- Centres a battery pack in its sheet-metal case and cushions its rear end. One piece is stuck to the case's floor with adhesive tape, one likewise under its roof; both are the same.
- Datum: case centre, y toward the rear, floor at z 0, mm.
- Case inside: x ±61.2, rear wall at y 119.2, roof at z 69.2.
- Pack: 91 wide, from y −102 to 98 and z 0.25 to 64.25, with 4 mm radii on its long edges. It slides in from the front by hand.
- A strap round the pack takes z 22 to 42.
- The pack's leads leave through a notch in the left wall, forward of y −103, at z 6 to 22.
- Pack mass 2.55 kg; landings up to 3 g.
- 120 pieces a year.

One flat U of 10 mm foam, cut by laser, does for floor and roof. Two layers leave the height between them free for the strap.

The arms stand 90 apart for a 91 pack, so each side is squeezed by half a millimetre. That stops rattle and still lets a hand push the pack in. Over the first 12 mm the arms open by 5 a side to guide it. The web of the U is 19.5 thick and fills the space behind the pack, where it acts as the rear stop.

Outside, the U is 119 wide and ends at y 117.5, which leaves 1.7 to the case all round for its bends. The arms begin at y −97, 6 behind the lead notch.

The roof piece laps only the top 5 mm of the pack, mostly its rounded edge, so the floor piece does most of the centring.

CAD program (FreeCAD, mm):

```python
"""Pack liner."""

import FreeCAD as App
import Part
from FreeCAD import Vector

CASE_HALF = 62
CASE_BACK = 120
PACK_SIZE, PACK_FRONT = (91, 200, 64), -102  # a separate 2 mm pad under the roof leaves 3 above the pack for tolerance and swelling
LINER_T = 10
SQUEEZE = 1


def outline(points):
    corners = [Vector(x, y, 0) for x, y in points]
    return Part.Face(Part.makePolygon(corners + corners[:1]))


def plate(sketch, thickness, radius):
    part = sketch.extrude(Vector(0, 0, thickness))
    upright = [e for e in part.Edges if e.BoundBox.ZLength > thickness / 2]
    return part.makeFillet(radius, upright)


outer, inner = CASE_HALF - 2.5, PACK_SIZE[0] / 2 - SQUEEZE / 2
front, stop, back = PACK_FRONT + 5, PACK_FRONT + PACK_SIZE[1], CASE_BACK - 2.5
half = [(inner, stop), (inner, front + 12), (inner + 5, front), (outer, front), (outer, back)]

result = plate(outline(half + [(-x, y) for x, y in reversed(half)]), LINER_T, 1)
Part.show(result)
```
